One half of a two-part cover for a sweeper's brush motor. It keeps off spray and grit, and it is in full view.

Datum: where the motor's axis (z, up) crosses the arm's axis; the arm comes in from −x. This half covers the +y side and meets the other half at y 0.
- Gearbox: 90 mm square, z −80 to 0. Motor above it: 82 across, up to z 118.
- Two M5 threads in the gearbox face at y 45: x −8, z −48 and x −34, z −10.
- Arm: 30 mm square, turned 4° about its own axis against the motor, one way or the other, as the brush leans. Its end plate and screw heads reach x −73, y 26, z ±43.
- Plug at z 52, reaching x −100; its cable leaves along the arm.
- A brush disc turns below, top face at z −107.
- Sun, rain, knocks. Finished colour without painting.
- 200 a year, unchanged for ten years.

Two thousand pieces over ten years will carry a small mould, and moulding gives a coloured, finished surface without paint. ASA keeps its colour in sun. The wall is 3 mm, but on the bulge's outer end it goes from 3.7 mm at the bottom to 2.1 at the top, which ASA still fills.

The mould opens along y, so the cover is split at its widest plane and every face leans that way. The round body does so by itself. The screw wells and the arm's opening have 2° of draft, the lower edge 1.5°.

The body is 74 mm in radius at the foot and 83 at the shoulder, clear of the gearbox's corners. It closes at z 140, above the motor. A bulge on the arm's side widens upward to take the end plate and then the plug, reaching x −122.

Two wells, 24 mm wide, run in to the gearbox, so the M5 screws clamp 3 mm of plastic on solid metal. The arm, turned by its 4°, passes with at least 2 mm to spare, under a separate notch for the cable. The foot ends about 11 mm above the disc.

CAD program (build123d, mm):

```python
"""Motor cover B."""

import math
from functools import cache
from build123d import *

SIDES = (1, -1)  # signs for the bulge's lower and upper end
CLEAR = {3: 3.4, 4: 4.5, 5: 5.5, 6: 6.6, 8: 9, 10: 11, 12: 13}  # clearance holes, ISO 273
COVER_ROWS = [(-96, 74), (62, 83), (70, 72), (140, 68)]  # motor cover: height on the arm, radius
COVER_WALL, COVER_BULGE = 3, [(-80, -48, 30), (78, -86, 40)]  # height, place and radius of the cable bulge
COVER_SCREWS, COVER_WELL_R = [(-8, -48), (-34, -10)], 12
GEARBOX_W = 90
ARM_TUBE = 30
LEAD_Z = 52  # of a brush motor's socket


def tan(degrees):
    return math.tan(math.radians(degrees))


def front_plane(y):
    """Sketch plane with x and z as its axes, facing -y."""
    return Plane.XZ.offset(-y)


def outline(points, radius=0, grow=0):
    """A polygon with rounded corners, grown all round."""
    turn = sum(a[0] * b[1] - a[1] * b[0] for a, b in zip(points, [*points[1:], points[0]]))
    with BuildSketch() as shape:
        Polygon(*(points if turn > 0 else points[::-1]), align=None)
        if radius:
            fillet(shape.vertices(), radius)
        if grow:
            offset(amount=grow)
    return shape.sketch


def boss(plane, places, diameter, height, mode=Mode.ADD):
    """Round bosses on a plane of the open part."""
    with BuildSketch(plane) as shape:
        with Locations(*places):
            Circle(diameter / 2)
    extrude(shape.sketch, amount=height, mode=mode)


def bore(plane, places, diameter, depth):
    boss(plane, places, diameter, depth, Mode.SUBTRACT)


ACROSS = (1, 0, 0)


@cache
def motor_cover_form(inset):
    """The whole cover, with the wells of the screws on its -y side."""
    (low, low_r), shoulder, neck, (top, top_r) = COVER_ROWS
    with BuildPart() as bulge:
        for (z, x, radius), s in zip(COVER_BULGE, SIDES):
            with BuildSketch(Plane((x, 0, z + s * inset), z_dir=(0, s * tan(2), 1), x_dir=ACROSS)):
                Circle(radius - inset)
        loft()
        fillet(bulge.faces().sort_by(Axis.Z)[-1].edges(), 12 - inset)
    with BuildPart() as form:
        with BuildSketch(Plane.YZ) as section:
            add(outline([(0, low - 10), (low_r - inset, low - 10), (shoulder[1] - inset, shoulder[0] - inset / 2), (neck[1] - inset, neck[0] - inset / 2), (top_r - inset, top - 3 - inset), (0, top - inset)]))
            fillet(section.vertices().sort_by(Axis.Y)[-2], 14 - inset)
            fillet(section.vertices().sort_by(Axis.X)[-1], 8 - inset)
        revolve(axis=Axis.Z)
        add(bulge.part)
        for at in COVER_SCREWS:
            with BuildSketch(front_plane(-GEARBOX_W / 2 - COVER_WALL + inset)):
                with Locations(at):
                    Circle(COVER_WELL_R + inset)
            extrude(amount=50, taper=-2, mode=Mode.SUBTRACT)
    return form.part


COVER_FOOT = Plane((0, 0, COVER_ROWS[0][0]), z_dir=(0, tan(1.5), 1))


def arm_notch():
    with BuildPart() as notch:
        with BuildSketch(front_plane(1)):
            with Locations((-100, 0)):
                Rectangle(90, ARM_TUBE + 8)
        extrude(amount=ARM_TUBE / 2 + 4, taper=2)
        with BuildSketch(front_plane(1)):  # the cable's way
            with Locations((-110, LEAD_Z)):
                Rectangle(60, 22)
        extrude(amount=11, taper=2)
    return notch.part


def motor_cover_half(inset):
    with BuildPart() as half:
        add(motor_cover_form(inset))
        split(bisect_by=Plane.XZ)
        split(bisect_by=COVER_FOOT)
    return half.part


@cache
def make_motor_cover_a():
    with BuildPart() as half:
        add(motor_cover_half(0))
        add(motor_cover_form(COVER_WALL), mode=Mode.SUBTRACT)
        add(arm_notch(), mode=Mode.SUBTRACT)
        bore(front_plane(-GEARBOX_W / 2 + 1), COVER_SCREWS, CLEAR[5], COVER_WALL + 2)
    return half.part


part = make_motor_cover_a()
about = Plane.XZ

with BuildPart() as piece:
    add(part)
    mirror(about=about, mode=Mode.REPLACE)

result = piece.part
```
